This is the open-topped body of a small two-wheeled rover; it carries everything else. Five a year, for dusty trials.

Datum: middle of the wheel axis; x forward, y left, z up, in mm.

- Drives: 33 mm square metal rings, 5 thick, y = ±109 to ±114, each with a 38 mm square lip, 1.5 thick, that bears on the inside of the wall; 42 mm flanges outside them.
- Wheels: centred at y = ±149, inner edges at ±135. Either may take 65 N upward.
- Tail: 18 mm tube through the datum, 19.5° down to the rear; 30 N upward, 233 along it. Its socket screws down at y = ±20, 28 along.
- Deck: 300 × 228, x = −254 to 46, underside z = 73; side screws at z = 64, and two M3 from above at (34, ±96). Its lifting eye may take 65 N upward.
- Battery: four M3 at x = −109 and −54, y = ±84, z = 0.
- Camera: M3 at (40, ±27, 40); 42 mm window in front, z = 28.
- Radio: antenna inside the front wall.
- Belly: must rise rearward for ground clearance; carries switch, fuse and service socket, and round the socket a 1 mm sheet panel on two M3, 40 apart.

Two loads are hard cases. At a wheel, 65 N acting 37.5 mm out from the middle of a drive ring puts 2.4 N·m into a thin side wall. At the tail, 30 N acting about 150 mm behind the point where the tube leaves the belly puts in 4.5 N·m. Five shells a year do not repay a mould, and the antenna rules out metal, so the shell is sintered in PA12, open side up.

Walls are 1.6 mm, thickened to 2.6 mm in a 17 mm band where the deck's screws enter. A bulkhead at x = −25 ties the two drive seats together, and a knee ties each to the front wall. An arch in the bulkhead lets the tail socket through.

The tail's tunnel is drilled to 18.4 mm after sintering. Two keels, a web and a cross frame spread its moment into floor and walls. The belly rises 18.5° to the rear and 15° to the front.

Battery, tail socket, camera and belly panel screw into heat-set inserts in 9 mm bosses, and the deck's two M3 into inserts in the front corner ledges. Cable anchors, corner ledges and two forks that hold the deck during service are printed in.

The model, in build123d:

```python
"""Body shell."""

import functools
from math import atan2, degrees, radians, tan
from build123d import *

LOOSE = {3: 3.8, 4: 5}  # where a sintered or folded piece sets the hole pattern
INSERT_HOLE_L = 7
BOSS_D = 9
PILOT_L = 8
RING_W = 33
RING_R = 4.5
RING_T = 5
RING_LIP_T = 1.5
HOUSING_AT = 106
RING_AT = HOUSING_AT + PILOT_L - RING_T
REAR_X, FRONT_X, HALF_W, TOP_Z, FLOOR_Z, CORNER_R = -257, 49, 117, 74, -28, 20
KNEE_X, BELLY_ANGLE, KNEE_R, EDGE_R = -60, 18.5, 150, 5
CHIN_X, CHIN_ANGLE, CHIN_R = 12, 15, 100
WALL, BAND_T, BAND_H, RIB_T, RIB_H, RIB_XS = 1.6, 2.6, 17, 1.6, 6, (-175, -109)
KEEL_H, KEEL_TOP, FRAME_X, WEB_X = 12, -1, -86, -50
DRIVE_BOSS_D, DRIVE_BORE, BOND_GAP, TUNNEL_D, TUNNEL_BORE, TUNNEL_AT = 51, 42.8, 0.3, 23, 18.4, 47
BULKHEAD_X, BULKHEAD_TOP, ARCH, PORT_D, PORT_YS, KNEE_BOX_W = 25, 26, (56, -23, 10), 24, (48, 80), 28  # arch: width, sill, crown
MID_X, BODY_L = (REAR_X + FRONT_X) / 2, FRONT_X - REAR_X
DECK_T, SIDE_SCREW_Z = 1, 64
DECK_GAP, LIP_H, LIP_SEAT_H = 0.5, 17, 0.4
REAR_SCREW_Y = 76
FLANK_SCREW_X = -229
CORNER_SCREW = (34, 96)
MID_SCREW_X = -40
REST_X, REST_Y, REST_Z, REST_W, REST_T, REST_DEPTH, REST_PLAY = -20, 76, 33, 4, 2.5, 6, 0.5  # where the deck's front edge stands for service
DECK_Z, DECK_INSET = TOP_Z - DECK_T, BAND_T + DECK_GAP
THICK_BUNDLE = 4.5
THIN_BUNDLE = 3.3
TIE_LIFT = RIB_H + 0.5
ANCHOR_L = 8
ANCHOR_SLOT = 3.4
MOTOR_TIE, FRONT_TIE, REAR_TIE = (-36, 31), (-75, 44), (-142, 44)
THICK_TIES, THIN_TIES = [(-1, *MOTOR_TIE), (1, *MOTOR_TIE), (1, *FRONT_TIE)], [(-1, *FRONT_TIE), (-1, *REAR_TIE), (1, *REAR_TIE)]
TAIL_ANGLE = 19.5
TAIL_SOCKET_AT = 16
TAIL_SOCKET_L = 24
EAR_HOLE_Y = 20
SWITCH_ON_BELLY = (21, -96)
SWITCH_THREAD = 8
PEG_X = 9.5
PEG_D = 2.8
SERVICE_ON_BELLY, PANEL_SCREW_X, PANEL_SCREW_PITCH = (15, 28), 10, 40
SERVICE_THREAD = 16
SERVICE_KEY = 7
FUSE_ON_BELLY = (60, -60)
FUSE_THREAD = 12
FUSE_KEY = 5.25
DOUBLER_D, DOUBLER_T, PANEL_PLAY, KEY_PLAY = 26, 3.2, 0.5, 0.15
PANEL_SCREWS = [(PANEL_SCREW_X, SERVICE_ON_BELLY[1] + way * PANEL_SCREW_PITCH / 2) for way in (-1, 1)]
CELL_X = -81.5
POST_Y = 84
FOOT_X = 27.5
CRADLE_FEET = [(sx * FOOT_X, sy * POST_Y) for sx in (-1, 1) for sy in (-1, 1)]
BRACKET_SCREW = (40, 27)
BRACKET_Z = 40
WINDOW_Z, PANE_D, PANE_T, PANE_OPENING = 28, 42, 1.5, 34
ANTENNA_Y = 62
ANTENNA_Z = 38
ANTENNA_SIZE = (11, 40, 2.5)
ANTENNA_FENCE = 1
BASE, HANGING = (Align.CENTER, Align.CENTER, Align.MIN), (Align.CENTER, Align.CENTER, Align.MAX)
FLIP = Rot(180, 0, 0)


def belly_z(x):
    return FLOOR_Z + max(0, (KNEE_X - x) * tan(radians(BELLY_ANGLE)), (x - CHIN_X) * tan(radians(CHIN_ANGLE)))


def up(z):
    return Pos(0, 0, z)


SIDES = [Rot(90, 0, 0), Rot(0, 0, 180) * Rot(90, 0, 0)]
AHEAD, ASTERN = Rot(0, 90, 0), Rot(0, -90, 0)
BELLY = Pos(REAR_X, 0, belly_z(REAR_X)) * Rot(0, BELLY_ANGLE, 0)
TAIL = Rot(0, -90 - TAIL_ANGLE, 0)
WINDOW = Pos(FRONT_X - WALL, 0, WINDOW_Z) * ASTERN
OUTER_SCREWS = [Pos(REAR_X, way * REAR_SCREW_Y, SIDE_SCREW_Z) * ASTERN for way in (-1, 1)]
OUTER_SCREWS += [Pos(x, 0, SIDE_SCREW_Z) * side * up(HALF_W) for x in (FLANK_SCREW_X, MID_SCREW_X) for side in SIDES]
CORNER_SEATS = [Pos(CORNER_SCREW[0], way * CORNER_SCREW[1], DECK_Z) for way in (-1, 1)]
CRADLE_SEATS = [Pos(CELL_X + x, y, 0) for x, y in CRADLE_FEET]
TAIL_SEATS = [TAIL * Pos(0, way * EAR_HOLE_Y, TAIL_SOCKET_AT + TAIL_SOCKET_L / 2) * AHEAD for way in (-1, 1)]
BRACKET_SEATS = [Pos(BRACKET_SCREW[0], way * BRACKET_SCREW[1], BRACKET_Z) for way in (-1, 1)]
PANEL_SEATS = [BELLY * Pos(x, y, 0) * FLIP for x, y in PANEL_SCREWS]
SHELL_INSERTS = CORNER_SEATS + CRADLE_SEATS + TAIL_SEATS + BRACKET_SEATS + PANEL_SEATS
SWITCH_SEAT, SERVICE_SEAT, FUSE_SEAT = (BELLY * Pos(*place) * FLIP for place in (SWITCH_ON_BELLY, SERVICE_ON_BELLY, FUSE_ON_BELLY))
SWITCH_HOLES = [(SWITCH_SEAT, SWITCH_THREAD + PANEL_PLAY), (SWITCH_SEAT * Pos(PEG_X, 0, 0), PEG_D + PANEL_PLAY)]
ANTENNA_SEAT = Pos(FRONT_X - WALL, ANTENNA_Y, ANTENNA_Z) * ASTERN
REST = Pos(REST_X, 0, REST_Z) * Rot(0, degrees(atan2(CORNER_SCREW[0] - BOSS_D / 2 - REST_X, DECK_Z - REST_Z)), 0)


def ring_outline(grown=0.0):
    with BuildSketch() as outline:
        RectangleRounded(RING_W + 2 * grown, RING_W + 2 * grown, RING_R + grown)
    return outline.sketch


def plan(inset):
    """The body's outline from above, drawn in by inset."""
    with BuildSketch() as outline:
        with Locations((MID_X, 0)):
            RectangleRounded(BODY_L - 2 * inset, 2 * (HALF_W - inset), CORNER_R - inset)
    return outline.sketch


@functools.cache
def hull(inset, top):
    """The wedge, drawn in all round by inset, up to the height top."""
    with BuildPart() as wedge:
        with BuildSketch(Plane.XZ) as side:
            ends = [(x, belly_z(x)) for x in (REAR_X - 20, KNEE_X, CHIN_X, FRONT_X + 20)]
            Polygon(*ends, (FRONT_X + 20, 2 * TOP_Z), (REAR_X - 20, 2 * TOP_Z), align=None)
            fillet(side.vertices().sort_by_distance((KNEE_X, FLOOR_Z, 0))[0], KNEE_R)
            fillet(side.vertices().sort_by_distance((CHIN_X, FLOOR_Z, 0))[0], CHIN_R)
            if inset:
                offset(amount=-inset)
        extrude(amount=2 * HALF_W, both=True)
        extrude(up(top) * plan(inset), amount=-2 * TOP_Z, mode=Mode.INTERSECT)
        if inset < EDGE_R:
            walls = wedge.faces().filter_by(lambda face: abs(face.normal_at().Z) < 0.01)
            fillet([edge for edge in walls.edges() if edge.bounding_box().max.Z < top - 1], EDGE_R - inset)
    return wedge.part


def tail_frame():
    """Two keels, a web and a cross frame, which lead the tail's moment from the floor into the walls."""
    with BuildPart(mode=Mode.PRIVATE) as frame:
        with BuildSketch(Plane.XY.offset(KEEL_TOP)):
            with Locations(*[(RIB_XS[1], way * EAR_HOLE_Y) for way in (-1, 1)]):
                Rectangle(FRONT_X - RIB_XS[1], RIB_T, align=(Align.MIN, Align.CENTER))
            with Locations((WEB_X, 0)):
                Rectangle(RIB_T, 2 * EAR_HOLE_Y)
            with Locations((FRAME_X, 0)):
                Rectangle(RIB_T, 2 * HALF_W)
        extrude(amount=FLOOR_Z)
        add(up(WALL + KEEL_H) * hull(0, TOP_Z), mode=Mode.SUBTRACT)
    return frame.part


def drive_frame():
    """A bulkhead behind the drives ties them together; in front of each, a knee ties it to the front wall."""
    width, sill, crown = ARCH
    with BuildPart(mode=Mode.PRIVATE) as frame:
        with BuildSketch(Plane.YZ.offset(-BULKHEAD_X)):
            with Locations((0, BULKHEAD_TOP)):
                Rectangle(2 * HALF_W, BULKHEAD_TOP - FLOOR_Z, align=(Align.CENTER, Align.MAX))
            with Locations((0, (sill + crown) / 2)):
                RectangleRounded(width, crown - sill, RIB_H, mode=Mode.SUBTRACT)
            with Locations(*[(way * y, 0) for y in PORT_YS for way in (-1, 1)]):
                Circle(PORT_D / 2, mode=Mode.SUBTRACT)
        extrude(amount=RIB_T / 2, both=True)
        with Locations(*[(BULKHEAD_X - RIB_T / 2, way * (HALF_W - KNEE_BOX_W / 2), BULKHEAD_TOP) for way in (-1, 1)]):
            Box(RIB_T, KNEE_BOX_W, BULKHEAD_TOP - FLOOR_Z, align=(Align.MIN, Align.CENTER, Align.MAX))
            Box(FRONT_X - BULKHEAD_X, KNEE_BOX_W, RIB_T, align=(Align.MIN, Align.CENTER, Align.MAX))
    return frame.part


def keyed(d, key, turns):
    """A round with flats at key from its axis, facing these ways."""
    with BuildSketch() as outline:
        Circle(d / 2)
        with Locations(*[Rot(0, 0, turn) * Pos(key, 0) for turn in turns]):
            Rectangle(d, d, align=(Align.MIN, Align.CENTER), mode=Mode.SUBTRACT)
    return outline.sketch


def service_key(hole=False):
    """The section of the service socket's thread, or the D hole for it."""
    return keyed(SERVICE_THREAD + hole * PANEL_PLAY, SERVICE_KEY + hole * KEY_PLAY, [0])


def fuse_key(hole=False):
    """The section of the fuse holder's thread, or the hole with two flats for it."""
    return keyed(FUSE_THREAD + hole * PANEL_PLAY, FUSE_KEY + hole * KEY_PLAY, [90, 270])


def on_wall(side, x, z):
    """A frame on the inside of the right (-1) or left (1) wall, with z inward."""
    return Pos(x, side * (HALF_W - WALL), z) * Rot(90 * side, 0, 0)


def tie_anchor(bundle):
    """A bridge along x, which carries a bundle clear of the ribs; its tie passes under it."""
    with BuildPart(mode=Mode.PRIVATE) as anchor:
        with Locations(up(TIE_LIFT - bundle / 2)):
            Cylinder(bundle / 2, ANCHOR_L, rotation=(0, 90, 0))
            with GridLocations((ANCHOR_L + ANCHOR_SLOT) / 2, 0, 2, 1):
                Box((ANCHOR_L - ANCHOR_SLOT) / 2, bundle, TIE_LIFT - bundle / 2 + WALL / 2, align=HANGING)
    return anchor.part


def deck_rest():
    """A fork on the bulkhead, which takes the deck's front lip."""
    with BuildPart(mode=Mode.PRIVATE) as rest:
        with BuildSketch(Plane.XZ):
            heel, toe = [(REST * Pos(x, 0, -REST_T)).position for x in (REST_T, -LIP_H - REST_PLAY - REST_T)]
            tips = [(REST * Pos(x, 0, z)).position for x, z in ((REST_T, REST_T), (0, REST_T), (0, 0), (-LIP_H - REST_PLAY, 0), (-LIP_H - REST_PLAY, REST_DEPTH), (-LIP_H - REST_PLAY - REST_T, REST_DEPTH))]
            Polygon(*[(p.X, p.Z) for p in (heel, *tips, toe)], *[(-BULKHEAD_X + way * RIB_T, BULKHEAD_TOP - 2 * RIB_H) for way in (-1, 1)], align=None)
        extrude(amount=REST_W / 2, both=True)
    return rest.part


band_z = TOP_Z - BAND_H
with BuildPart() as shell:
    add(hull(0, TOP_Z))
    add(hull(WALL, band_z), mode=Mode.SUBTRACT)
    extrude(up(band_z) * plan(BAND_T), amount=BAND_H, mode=Mode.SUBTRACT)
    with BuildPart():  # ribs, posts and bosses, all kept inside the skin
        with Locations(*[(x, 0, band_z) for x in RIB_XS]):
            Box(RIB_T, 2 * HALF_W, 2 * TOP_Z, align=HANGING)
        add(hull(WALL + RIB_H, TOP_Z), mode=Mode.SUBTRACT)
        add(tail_frame())
        add(drive_frame())
        with Locations(*[(0, way * REST_Y, 0) for way in (-1, 1)]):
            add(deck_rest())
        for bundle, ties in ((THICK_BUNDLE, THICK_TIES), (THIN_BUNDLE, THIN_TIES)):
            add([on_wall(*tie) * tie_anchor(bundle) for tie in ties])
        with Locations(ANTENNA_SEAT):
            Box(*[size + 4 * ANTENNA_FENCE for size in ANTENNA_SIZE[:2]], 2 * ANTENNA_FENCE)
        with Locations(SWITCH_SEAT, SERVICE_SEAT, FUSE_SEAT):
            Cylinder(DOUBLER_D / 2, DOUBLER_T, align=HANGING)
        with Locations(*[at * up(-BAND_T) for at in OUTER_SCREWS]):
            Cone(BOSS_D / 2, BOSS_D / 2 + 2, LIP_SEAT_H, align=HANGING)
        with Locations(*CRADLE_SEATS, *TAIL_SEATS):
            Cylinder(BOSS_D / 2, 40, align=HANGING)
        with Locations(*PANEL_SEATS):
            Cylinder(BOSS_D / 2, INSERT_HOLE_L + WALL, align=HANGING)
        with Locations(*[side * up(RING_AT + RING_LIP_T) for side in SIDES]):
            Cylinder(DRIVE_BOSS_D / 2, 2 * RING_T, align=BASE)
        with Locations(TAIL * up(TUNNEL_AT)):
            Cylinder(TUNNEL_D / 2, TUNNEL_AT, align=BASE)
        with Locations(WINDOW):
            Cylinder(PANE_D / 2 + WALL, 2 * PANE_T)
        with BuildSketch(Plane.XY.offset(BRACKET_Z)):
            for way in (-1, 1):
                SlotCenterPoint((FRONT_X, way * BRACKET_SCREW[1]), (BRACKET_SCREW[0], way * BRACKET_SCREW[1]), BOSS_D)
        extrude(amount=-INSERT_HOLE_L - WALL)
        with BuildSketch(Plane.XY.offset(DECK_Z)):  # a ledge for the deck in each corner
            for sx in (-1, 1):
                for sy in (-1, 1):
                    corner = (MID_X + sx * (BODY_L / 2 - BAND_T), sy * (HALF_W - BAND_T))
                    SlotCenterPoint(corner, (MID_X + sx * (CORNER_SCREW[0] - MID_X), sy * CORNER_SCREW[1]), BOSS_D)
        extrude(amount=-INSERT_HOLE_L - WALL)
        add(hull(WALL / 2, TOP_Z), mode=Mode.INTERSECT)
    for side in SIDES:
        extrude(side * up(RING_AT) * ring_outline(BOND_GAP), amount=RING_T, mode=Mode.SUBTRACT)
        with Locations(side * up(RING_AT + RING_T - BOND_GAP)):
            Cylinder(DRIVE_BORE / 2, RING_T, align=BASE, mode=Mode.SUBTRACT)
    with Locations(TAIL * up(TUNNEL_AT - 1)):
        Cylinder(TUNNEL_BORE / 2, 2 * TUNNEL_AT, align=BASE, mode=Mode.SUBTRACT)
    with Locations(WINDOW):
        Cylinder(PANE_D / 2 + 0.3, PANE_T, align=BASE, mode=Mode.SUBTRACT)
        Hole(PANE_OPENING / 2, 2 * WALL)
    with Locations(ANTENNA_SEAT):
        Box(*[size + ANTENNA_FENCE for size in ANTENNA_SIZE[:2]], ANTENNA_FENCE, align=BASE, mode=Mode.SUBTRACT)
    for seat, d in SWITCH_HOLES:
        with Locations(seat):
            Hole(d / 2, DOUBLER_T + 1)
    for seat, key in ((SERVICE_SEAT, service_key), (FUSE_SEAT, fuse_key)):
        extrude(seat * key(hole=True), amount=DOUBLER_T + 1, both=True, mode=Mode.SUBTRACT)
    with Locations(*SHELL_INSERTS):
        Hole((3 + 1) / 2, INSERT_HOLE_L)
    with Locations(*OUTER_SCREWS):
        Hole(LOOSE[4] / 2, DECK_INSET)

result = shell.part
```
